- Cushions a child's bare or socked foot on the metal footplate of a leg exerciser, and anchors the straps that hold the foot.
- Datum: the level of the ankle's axis, on the plate's middle line.
- The plate is 80 mm wide and flat from 25 mm below the datum to 138 mm above. Its toe corners have a 30 mm radius; toward the heel it narrows to 56 mm.
- A padded heel rest crosses below, with its face 29 mm under the datum. Its sides turn up in 20 mm corners and stand on the pad's face along the long edges, up to 4 mm above the datum.
- Two pairs of straps, 47 mm wide, are sewn to the long edges, centred 30 and 78 mm above the datum, with hems about 20 mm deep.
- The foot presses with up to 98 N.
- It is wiped with disinfectant and comes off by hand for cleaning, on hook tape.
- 300 a year.

The plate's edges are what could hurt a foot here, so the pad is larger than the plate: 88 mm wide and reaching 142 mm above the datum. That covers the sides and the toe by 4 mm. The toe corners follow at 34 mm radius, which keeps the same overhang round the curve.

At the heel it ends 27 mm below the datum, 2 mm short of the heel rest's face, with 20 mm corners like those of the rest.

Foam faced with leatherette, 5 mm thick, is cut from sheet. The facing can be wiped, and it holds the stitches of the straps, which bare foam would not. A foot that fills the pad, 170 mm long and 65 mm wide, touches it with about 60% of that area, 6,600 mm². Under 98 N the mean pressure is 98 N / 6,600 mm², about 15 kPa, and more under heel and ball. Soft upholstery foam would go nearly flat, so the foam has to be a firm, closed-cell one, which also soaks up no disinfectant at its cut edges. A line of stitching runs 7 mm inside the edge and keeps facing and foam together.

Hook tape does not hold reliably on bare foam, and the straps hold the foot only as well as the pad holds to the plate. So loop fabric is bonded over the whole underside of the sheet before the pad is cut and sewn, and the stitches of edge and straps go through it too. Facing and loop fabric take about 1 mm each, which leaves 3 mm of foam within the 5 mm.

The model, in FreeCAD:

```python
"""Sole pad."""

import math

import FreeCAD as App
import Part
from FreeCAD import Vector

TOE_R = 30
SOLE_PAD, SOLE_PAD_T = (44, -27, 142), 5
HEEL_CUP = (41, 4, 67, 20)
STITCH = (0.4, 0.3)
BINDING = (7, 1.5)
Z = Vector(0, 0, 1)


def rounded(corners, z=0):
    """An outline through square corners (x, y, radius)."""
    points = [Vector(x, y, z) for x, y, r in corners]
    arcs = []
    for i, (x, y, r) in enumerate(corners):
        p = points[i]
        back = (points[i - 1] - p).normalize()
        ahead = (points[(i + 1) % len(points)] - p).normalize()
        middle = p + (back + ahead) * (r * (1 - math.sqrt(0.5)))
        arcs.append((p + back * r, middle, p + ahead * r))
    edges = []
    for i, (start, middle, end) in enumerate(arcs):
        edges.append(Part.LineSegment(arcs[i - 1][2], start).toShape())
        edges.append(Part.Arc(start, middle, end).toShape())
    return Part.Face(Part.Wire(edges))


def sole_outline(inset=0, z=0):
    half, heel, toe = SOLE_PAD[0] - inset, SOLE_PAD[1] + inset, SOLE_PAD[2] - inset
    small, large = HEEL_CUP[3] - inset, TOE_R + 4 - inset
    return rounded([(-half, heel, small), (half, heel, small), (half, toe, large), (-half, toe, large)], z)


pad = sole_outline().extrude(Z * SOLE_PAD_T)  # loop fabric underneath, foam, and the facing on top

# the stitching round its edge
floor = SOLE_PAD_T - STITCH[1]
stitching = sole_outline(BINDING[0] - STITCH[0] / 2, floor).extrude(Z * STITCH[1])
stitching = stitching.cut(sole_outline(BINDING[0] + STITCH[0] / 2, floor).extrude(Z * STITCH[1]))

result = pad.cut(stitching)
Part.show(result)
```
